The front edge of a bathroom cabinet's plywood floor shows below the doors, and this piece covers it. That edge is 18 mm high and 546 mm long between the cabinet's sides; the cover's face must lie flush with the cabinet's front, and the floor can be cut back by up to 10 mm to make room. It carries no load beyond knocks from bottles and cleaning tools, but water drips onto it from the doors, and it is painted white with the rest; we use 2,000 a year.

Paint on a bare plywood edge shows the plies and lets water in. A strip of solid beech, 3 mm thick and 18 mm high, gives a closed surface with its grain running along the edge. Three millimetres is enough to take knocks and costs the floor little depth.

The two front edges have a 1 mm radius, because paint draws thin on a sharp edge. The rear edges stay square for a tight glue line. With the rounding already in the moulded strip, the piece needs only a crosscut to 546 mm, and the floor panel needs no second set-up to ease its edge.

It is glued along its whole length and painted afterwards, so the joint stays bare for the glue.

The model, in FreeCAD:

```python
"""Floor lipping."""

import FreeCAD as App
import Part
from FreeCAD import Vector

CAB_W = 582
BOARD, EASE = 18, 1  # thickness of boards and rails, radius of their edges
LIPPING = 3  # solid wood over the plywood's show edges
INNER_W = CAB_W - 2 * BOARD


def lipping(length):
    """It is glued on at y = 0 and looks toward -y."""
    strip = Part.makeBox(length, LIPPING, BOARD, Vector(-length / 2, -LIPPING, -BOARD / 2))
    front_edges = [
        e
        for e in strip.Edges
        if e.BoundBox.XLength > length / 2 and e.BoundBox.YMax < -LIPPING / 2
    ]
    return strip.makeFillet(EASE, front_edges)


length = INNER_W

result = lipping(length)
Part.show(result)
```
